- Keeps a bevel gear at its right distance from a taper roller bearing on the input shaft of a wrist reducer.
- From the crossing point of the gear axes, the gear's hub ends at 50 and the bearing's inner ring begins at 75.
- Shaft between them: 15 diameter. It ends in a shoulder at 50, on which the hub can land too.
- The bearing is one of a pair, back to back, with nothing between their inner rings. Pushing this ring toward the other one preloads the rollers.
- Hub face: 30 across. Inner ring's face: 23 across.
- An M6 screw of class 12.9 in the shaft's end draws gear, spacer and bearing together, with up to 15 kN.
- Turns with the shaft, in grease.
- One in each robot, 1,500 robots a year.

The gap sets the length at 25 mm; wall and material are open. The ring is turned from C45 in two chuckings, and ground to length when the reducer gets its gear.

A 15.5 mm bore slides over the shaft with 0.5 mm of play, since the shaft needs no guidance here. The outside is 20 mm, which stays within the 23 mm face of the bearing's inner ring.

The end faces are the weak place. With 0.5 mm chamfers inside and out, 70 mm² is left, and the screw's whole 15 kN would press on it with 215 MPa. Plain C45 bears that without hardening.

A plainly turned length isn't good enough for the bearings. If the ring is slightly too long, the screw's pull goes through their rollers, up to the whole 15 kN; if it is slightly too short, they run loose. Turning holds the 25 mm to about 0.05 mm, and the preload asks for 0.01 mm. So the ring is turned 0.2 mm longer, to 25.2 mm, then ground to the gap measured from the inner ring to the shaft's shoulder, with the bearings free of play, plus 0.01 mm. The screw pushes the inner ring on by that 0.01 mm, until the hub lands on the shoulder, which takes the rest of the pull. Each ring stays with the bearings that it was ground for. The model shows the ring as ground, at the nominal gap of 25 mm.

CAD program (CadQuery, mm):

```python
"""Mitre spacer. The origin is the crossing point of the gear axes; the ring lies below it, from z = -75 at the bearing to z = -50 at the gear."""

import cadquery as cq

HEAD_Y = (-66, 52)
lead = 0.5  # a lead-in on each edge that stands out

LARGE_HUB = -50
# Turned 0.2 longer, then ground to the gap measured between its own bearing and the shaft's shoulder, plus 0.01 for the preload; drawn as ground, at the nominal gap
start = HEAD_Y[0] - 9
MITRE_SPACER = (
    cq.Workplane("XY", origin=(0, 0, start))
    .circle(20 / 2)
    .circle(15.5 / 2)
    .extrude(LARGE_HUB - start)
    .edges("%CIRCLE")
    .chamfer(lead)
)

result = MITRE_SPACER
```
